A lineman opens an outdoor switch by hooking this piece and pulling with up to 200 N, at any angle from square to the blade to along it toward the hinge. It turns on an 8 mm pin between the blade's bars, whose edges lie 15 mm either side of the pin line, in a space 6.2 mm wide. Along that line toward the tip, a second 8 mm pin at 16 mm can limit its swing, and at 49 mm is the pivot of a latch lying in the same plane. The latch has a boss reaching 9.5 mm round its pivot and a 6 mm wide tooth that ends 26.5 mm from the ring's pin. Pulling must push the tooth outward and turn the latch at least 14°; pushing must leave it free. The hook needs a 30 mm round opening. The number is 3,000 a year.

Both directions of pull turn the piece the same way, because the opening lies outward and tipward of its pin. One plate can therefore do the whole job: 5 mm mild steel, laser-cut, tumbled smooth for the hook and galvanised.

The opening starts about 24 mm out, clear of the bars, and takes a 36 mm circle. The webs round it are about 9 mm wide, and the one beside the latch about 13 mm. On the outer one, 200 N over a 42 mm span gives at most 31 MPa.

A finger beside the tooth pushes it outward. It touches about 30.5 mm from the ring's pin and 18.5 mm from the latch's, so 10° of ring gives roughly 10 × 30.5 / 18.5 = 16.5° of latch. It bears on one side only, and the space beyond the tooth is open, so the latch can turn by itself on closing.

A curved slot 8.5 mm wide rides on the second pin, and its ends limit the swing to 10°. The frame passes 2 mm outside the latch's boss.

The part in build123d (millimetres):

```python
"""Pull ring. The ends of its slot meet the limit pin.

The origin is the latch's pivot, so the ring's own pin is at (0, -49); x points outward, y toward the blade's tip.
"""

from math import degrees
from build123d import *

RING_AT = 197
LIMIT_AT = 213
LATCH_AT = 246
PIN_D = 8
LATCH_T, LATCH_HOLE = 5, 8.5
RING_SWING = 10
FLANK = -3
RING = [(11.5, 3.5, 2), (82, 4, 9), (61, -53.5, 8), (-6, -60.5, 6), (-22, -26, 1), (-15, -22, 4)]
FINGER = [(-10, -22, 1.5), (-8, -16.5, 2), (FLANK, -16.5, 2.5), (FLANK, -23.5, 1), (11.5, -23.5, 2)]
EYE = [(25, -6, 2.5), (68, -5.5, 2.5), (55, -45.5, 2.5), (23.5, -47.5, 2.5)]


def rounded(corners):
    """A face through corners (x, y) or (x, y, radius)."""
    with BuildSketch() as face:
        Polygon(*[corner[:2] for corner in corners], align=None)
        for x, y, *radius in corners:
            if radius:
                fillet(face.vertices().sort_by_distance((x, y, 0))[0], radius[0])
    return face.sketch


pivot, reach = (0, RING_AT - LATCH_AT), LIMIT_AT - RING_AT
play = degrees((LATCH_HOLE - PIN_D) / 2 / reach)
with BuildPart() as ring:
    with BuildSketch():
        add(rounded(RING + FINGER))
        add(rounded(EYE), mode=Mode.SUBTRACT)
        with Locations(pivot):
            Circle(LATCH_HOLE / 2, mode=Mode.SUBTRACT)
        with BuildLine():
            arc = CenterArc(pivot, reach, 90 + play, RING_SWING - 2 * play)
        SlotArc(arc, LATCH_HOLE, mode=Mode.SUBTRACT)
    extrude(amount=LATCH_T / 2, both=True)

result = ring.part
```
